The driver of a hand-led truck sets its speed with either thumb. A lever at each end of the throttle's shaft turns it up to 25° both ways.

- Datum: the shoulder on the throttle's shaft, looking outward along the shaft.
- Shaft: 18 mm diameter with one flat, 8 mm from the axis. The flat runs from the shoulder, which is the 1 mm step at its end, to the shaft's tip 44.5 mm further out. At rest it faces away from the handle's body.
- The end of the handle's loop is 45 mm out from the shoulder. It must keep the lever on the shaft.
- The handle's body is 38 mm from the shaft's axis.
- A thumb may push with 100 N, from above or below, with or without gloves.
- The lever must be easy to see and have no sharp edges.
- One design for both ends, 600 a year.

A thumb needs something to push in both directions, so two flat paddles stand out on opposite sides of a round body. They reach 35 mm from the axis, which leaves 3 mm to the handle's body. They are 3.8 mm thick at the inner end and thin to 2.5 mm at the outer. With 100 N at the tip, 15 mm from the body, the bending stress is about 25 MPa if the whole paddle shares it, which ABS stands. A 1.5 mm radius at their roots spreads it.

The body tapers from 56 to 40 mm. Moulded solid it would sink and cool slowly, so a ring-shaped hollow from the inner end leaves an outer wall and a central hub.

The hub's bore has the shaft's flat, which turns the shaft without a screw. Its outer 25 mm are straight and fit closely; the rest opens slightly so that the core pulls out. With 100 N at a paddle's tip, the flat must pass on 3.5 N m, and half its width is only 4.1 mm. Over a straight part of 3 mm, that would press the ABS with about 200 MPa, and it yields at about 45, so the lever would work loose. Over 25 mm the pressure is about 25 MPa. So long a straight part needs a polished core. At 44.5 mm long, the lever has 0.5 mm of play between shoulder and loop. It can't come off once the handle is closed.

The colour is moulded in.

No edge within a thumb's reach is left square: those round the paddles' outer ends, and the outer rim of the lever's inner end, paddles included, have a 0.5 mm radius. For the rim's sake the mould parts 0.5 mm outward of the inner end, not level with it.

CAD program (CadQuery, mm):

```python
"""Thumb lever."""

import math
import cadquery as cq

LOOP_END = 93
THUMB_X = 48
THUMB_GAP = 0.5
ROTOR_D = 18
ROTOR_FLAT = 8

THUMB_L, PADDLE_ROOT, EDGE_R, SEAT_L = LOOP_END - THUMB_X - THUMB_GAP, 1.5, 0.5, 25


def turned(profile):
    """Revolves corners (radius, z) about z."""
    return cq.Workplane("XZ").polyline(profile).close().revolve(360, (0, 0, 0), (0, 1, 0))


def seat(plane, grow=0):
    """Draws the rotor's D on a workplane, larger by grow all round."""
    r = (ROTOR_D + 0.15) / 2 + grow
    x = ROTOR_FLAT + 0.08 + grow
    y = math.sqrt(r**2 - x**2)
    return plane.moveTo(x, y).threePointArc((-r, 0), (x, -y)).close()


def is_paddle_root(edge):
    c = edge.Center()
    return (
        1 < c.z < THUMB_L - 7.9
        and abs(c.y) < 2
        and abs(c.x) < 28
        and edge.BoundingBox().xlen < 7  # leaves out the paddles' long outer edges
    )


# the two paddles
paddles = (
    cq.Workplane("XY")
    .placeSketch(cq.Sketch().rect(70, 3.8).vertices().fillet(1.5))
    .extrude(THUMB_L - 8, taper=1)
    .faces(">Z").edges().fillet(EDGE_R)  # round their outer ends
)

body = (
    turned([(0, 0), (28, 0), (27.5, 8), (22, 18), (20, THUMB_L), (0, THUMB_L)])
    .faces(">Z").edges().fillet(5)
)

form = paddles.union(body)
form = form.edges().filter(is_paddle_root).fillet(PADDLE_ROOT)
form = form.faces("<Z").edges().fillet(EDGE_R)  # the inner end's rim, paddles included

hollow = (
    turned([(11.5, 0), (25.5, 0), (25, 7.4), (19.5, 17.4), (17.6, THUMB_L - 2.5), (12, THUMB_L - 2.5)])
    .faces(">Z").edges(cq.selectors.RadiusNthSelector(-1)).fillet(2.5)
    .faces(">Z").edges(cq.selectors.RadiusNthSelector(0)).fillet(1)
)

# keyed on the rotor's flat, between its shoulder and the grip's loop
seat_z = THUMB_L - SEAT_L
straight = seat(cq.Workplane("XY", origin=(0, 0, seat_z))).extrude(SEAT_L)  # straight, to bear on the flat
mouth = seat(cq.Workplane("XY"), seat_z * math.tan(math.radians(0.55)))
tapered = seat(mouth.workplane(offset=seat_z)).loft(combine=False)

lever = form.cut(hollow).cut(straight).cut(tapered)

result = lever
```
